- Purpose: support the middle of a plastic tub of wet soil, between the two side members of an outdoor stand.
- It hangs under the side members' flat flanges. One vertical M6 bolt at each end, ±394 mm from mid-length, passes through flange and part, with a nut below.
- The bolts reach 36 mm below the flange, and the nuts are 6 mm high.
- The side members' inside bends begin at ±404.5 mm.
- Load: 1,070 N spread along the length, under a flexible tub floor. It may sag 3 mm at most between its bolts and must not stay bent at 1.5 times the load.
- The bolts are tightened to 4 N m by the buyer.
- Water must run out.
- Yearly need: 20,000.

Sag decides the section. A 25 × 25 mm square tube with a 2 mm wall bends 5WL³/384EI = 2.1 mm over the 788 mm between bolts. A 20 mm tube would bend about 4.5 mm. Stress is 86 MPa, so ordinary galvanised tube is strong enough, and its flat top seats squarely under the flange.

The bolt, flange and nut leave up to 30 mm of depth, and 25 mm uses it with thread to spare. There is no sleeve inside: the 2 mm walls take the clamp at 4 N m, which still needs a test.

The tube is sawn to 808 mm, so each end stops 0.5 mm short of the side member's bend. That puts the 6.6 mm holes 10 mm from the ends, about one and a half diameters. They are drilled through both walls in a jig, then the tube is powder coated. The open ends let water out, though the 2 mm sag can hold a little in the middle.

The part in CadQuery (millimetres):

```python
"""Cross tube."""

import cadquery as cq

FRAME = 830  # the stand's width, over the gusset plates outside its side members
M6_HOLE = 6.6
GUSSET_T = 2.5
INSIDE = FRAME / 2 - GUSSET_T  # mid-length to the side members' outer faces
SIDE_T = 4
CROSS, CROSS_L = 25, 2 * (INSIDE - 2 * SIDE_T - 0.5)
CROSS_BOLT_X = 394
WALL, TUBE_R = 2, 3  # wall thickness, outside corner radius

bore = (
    cq.Workplane("XY")
    .box(CROSS_L, CROSS - 2 * WALL, CROSS - 2 * WALL)
    .edges("|X")
    .fillet(TUBE_R - WALL)
)

tube = (
    cq.Workplane("XY")
    .box(CROSS_L, CROSS, CROSS)
    .edges("|X")
    .fillet(TUBE_R)
    .cut(bore)
    .faces(">Z")
    .workplane(origin=(0, 0, 0))
    .pushPoints([(-CROSS_BOLT_X, 0), (CROSS_BOLT_X, 0)])
    .hole(M6_HOLE)
)

result = tube
```
